Needed: 900 toothed pulleys a year for a gantry's belt axes, each moving a 25 mm wide HTD 5M belt by 155 mm a turn. Measured from the pulley's middle, two bearings of 35 mm bore occupy 15.5 to 25.5 mm on each side, and a loose belt flange fills the 2.5 mm between each bearing and the teeth. Expanding sleeves of 22 mm diameter enter up to 22 mm deep from either end and pass up to 33.1 N m by friction, and the belt pulls with up to 1,000 N.

Moving 155 mm a turn at 5 mm pitch means 31 teeth. About 15 of them are in mesh, so 1,000 N comes to some 67 N a tooth, which aluminium carries easily. I use 6061-T6 and turn it from toothed bar, so no teeth are cut piece by piece.

The toothed part is 26 mm wide, 1 mm more than the belt. On each side a journal runs out to 25.5 mm, flush with the bearing. It is turned to k5, 35.002 to 35.013 mm across, for a light press in the inner ring; the program draws it at 35.015 mm.

A plain 22 H7 bore goes right through, so a sleeve can grip from either end. It leaves a 6.5 mm wall, and 33.1 N m shears the journal at only about 5 MPa. Journals and bore are turned in one chucking, before the pulley is parted off, which keeps them concentric. Lead-ins of 0.5 mm help the bearings and sleeves start.

CAD program (build123d, mm):

```python
"""Pulley."""

import math
from build123d import *

LEAD_IN = 0.5
TEETH = 31
PULLEY_R = 24.1
TOOTH_R = 1.45
TOOTH_H = 2.1
PULLEY_FACE, PULLEY_GROOVE_R, PULLEY_TIP_R = 26, 1.6, 0.45
PULLEY_BORE = 22  # H7
BEARING_BORE = 35
JOURNAL_TIGHT = 0.015  # as drawn; turned to k5, which is 0.002 to 0.013
PULLEY_END = 25.5
SIDES = (-1, 1)


def outline(points, plane=Plane.XY):
    with BuildSketch(plane, mode=Mode.PRIVATE) as sketch:
        add(Face(Wire.make_polygon(points if area_of(points) > 0 else points[::-1])))
    return sketch.sketch


def area_of(points):
    return sum(a[0] * b[1] - b[0] * a[1] for a, b in zip(points, points[1:] + points[:1])) / 2


def turn(profile, mode=Mode.ADD):
    """Revolves (radius, z) points about Z."""
    revolve(outline(profile, Plane.XZ), Axis.Z, mode=mode)


def pulley_section():
    with BuildSketch(mode=Mode.PRIVATE) as section:
        Circle(PULLEY_R)
        with PolarLocations(PULLEY_R - TOOTH_H + TOOTH_R, TEETH):
            Circle(PULLEY_GROOVE_R, mode=Mode.SUBTRACT)
        fillet([v for v in section.vertices() if abs(math.hypot(v.X, v.Y) - PULLEY_R) < 0.001], PULLEY_TIP_R)
    return section.sketch


JOURNAL_R = (BEARING_BORE + JOURNAL_TIGHT) / 2
PULLEY_JOURNAL = [(JOURNAL_R - LEAD_IN, PULLEY_END), (JOURNAL_R, PULLEY_END - LEAD_IN), (JOURNAL_R, PULLEY_FACE / 2)]

with BuildPart() as pulley:
    extrude(pulley_section(), PULLEY_FACE / 2, both=True)
    for end in SIDES:
        turn([(r, end * z) for r, z in [(0, PULLEY_END), *PULLEY_JOURNAL, (0, PULLEY_FACE / 2)]])
    r = PULLEY_BORE / 2
    turn([(0, -PULLEY_END), (r + LEAD_IN, -PULLEY_END), (r, LEAD_IN - PULLEY_END), (r, PULLEY_END - LEAD_IN), (r + LEAD_IN, PULLEY_END), (0, PULLEY_END)], Mode.SUBTRACT)

result = pulley.part
```
